A chip-programming socket built for 28 leads is to take a 20-lead chip. This piece closes the unused end and positions the chip lengthwise. Sizes in mm: x from the middle of the chip's leads, y from the centreline, z from the ledges it sits on.

The chip's body is 12.6 to 13.0 long, with its underside at z 0.1 to 0.3. At the far end, posts stand 0.35 beyond the last lead's middle; leads are 0.31 to 0.51 wide. A chip dropped in slightly off must slide into place, and the largest must not jam.

The seat offers two 1.0 holes, 2.3 deep, at x -7.49, y ±2.7, and a lengthwise channel 3.0 wide and 3.4 deep. Fences 0.5 high stand at y 3.8 to 4.1, and comb teeth begin at y 5.4. Only the chip's nudges load it. It sees -40 to 105 °C, and we need 20,000 a year.

The stop's position settles this piece. The widest lead leaves 0.35 - 0.255 = 0.095 mm at the posts. With the stop face at x -6.47, the longest body (half length 6.5) still has 0.065 mm of end play, and a nominal one has 0.07 mm on this side.

The face is upright to z 1.2, where it meets the body's end. Above that it leans back 20 degrees, so a chip set down a little off slides in.

The rest is a straight bar across the seat, injection moulded in PPS with 40% glass, with no undercuts. Its arms pass 0.1 mm above the fences and end at y 5.15, short of the teeth. Two pegs with four crush ribs each, 1.2 mm across in the 1.0 holes, hold it without glue. A tongue enters the channel with 0.1 mm a side. The top has a shallow saddle and a small step on one arm.

The part in OpenSCAD (millimetres):

```openscad
// Divider. The origin lies midway between the pegs, which is x -7.49 from the middle of the chip's leads.
// Heights count from the top face of the circuit board under the socket, so the ledges lie at SEAT_TOP.
// DIVIDER_X counts from the middle of the 28-lead socket.

$fn = 96;

PITCH = 1.27;
EMPTY = 4;
PRESS = 0.2;
CRUSH_W = 0.2;
SEAT_TOP = 11.3;
CHANNEL_W = 3;
FENCE_Y = 3.8;
FENCE_TOP = 11.8;
// the divider's pegs
DOWEL_D = 1;
DOWEL_L = 2;
DOWEL_Y = 2.7;
MARK = 0.1;
DIVIDER_X = -4.95;
DIVIDER_T = 1.6;
DIVIDER_Y = 5.15;
DIVIDER_TOP = 13.1;
DIVIDER_LEAN = 20;  // degrees; its lead-in steers the MS-013 AC body, 12.6 to 13.0 long
BODY_ROOM = 6.47;  // from the chip's middle to the divider's upright stop face
SADDLE_Y = 1.55;
SADDLE_Z = 12.4;
STEP_Y = 3.75;
STEP_H = 0.15;
DIMPLE_D = 1.2;
eps = 0.01;

// Corners of an outline, from those of its right half.
function symmetric(half) =
    concat(half, [for (i = [len(half) - 1 : -1 : 0]) [-half[i][0], half[i][1]]]);

// A peg that clears its hole and grips it by four crush ribs.
module ribbed_peg(hole_d, length) {
    core = hole_d / 2 - 0.05;
    crest = (hole_d + PRESS) / 2;
    rotate_extrude()
        polygon([[0, 0], [core - 0.15, 0], [core, 0.15], [core, length], [0, length]]);
    for (a = [0, 90])
        rotate([90, 0, a])
            linear_extrude(CRUSH_W, center = true)
                polygon(symmetric([[core - 0.1, 0.2], [crest, 0.7], [crest, length]]));
}

tongue = CHANNEL_W / 2 - 0.1;
low = SEAT_TOP - 1.5;
over = FENCE_TOP + 0.1;
stop_x = EMPTY * PITCH / 2 - BODY_ROOM - DIVIDER_X;

// a straight bar with a saddle; its arms reach over the fences
module bar() {
    difference() {
        translate([-DIVIDER_T / 2, 0, 0])
            rotate([90, 0, 90])
                linear_extrude(stop_x + DIVIDER_T / 2) {
                    polygon(symmetric([
                        [FENCE_Y - 0.1, SEAT_TOP], [FENCE_Y - 0.1, over], [DIVIDER_Y, over],
                        [DIVIDER_Y, DIVIDER_TOP], [SADDLE_Y, DIVIDER_TOP], [SADDLE_Y, SADDLE_Z]
                    ]));
                    // step on the far arm
                    translate([STEP_Y, DIVIDER_TOP - eps])
                        square([DIVIDER_Y - STEP_Y, STEP_H + eps]);
                }
        // lead-in above the stop face
        translate([DIVIDER_T / 2, 0, DIVIDER_TOP])
            rotate([0, -DIVIDER_LEAN, 0])
                translate([1, 0, 0])
                    cube([2, 2 * DIVIDER_Y + 2, 4], center = true);
    }
}

difference() {
    union() {
        bar();
        // tongue in the channel
        translate([-DIVIDER_T / 2, -tongue, low])
            cube([DIVIDER_T, 2 * tongue, SEAT_TOP - low + eps]);
        for (y = [-DOWEL_Y, DOWEL_Y])
            translate([0, y, SEAT_TOP - DOWEL_L])
                ribbed_peg(DOWEL_D, DOWEL_L + eps);
    }
    // dimple with a deeper ring around its middle
    translate([0, 0, SADDLE_Z - 3 * MARK])
        difference() {
            cylinder(d = DIMPLE_D, h = 3 * MARK + eps);
            translate([0, 0, -eps])
                cylinder(d = DIMPLE_D / 2, h = MARK + eps);
        }
}
```
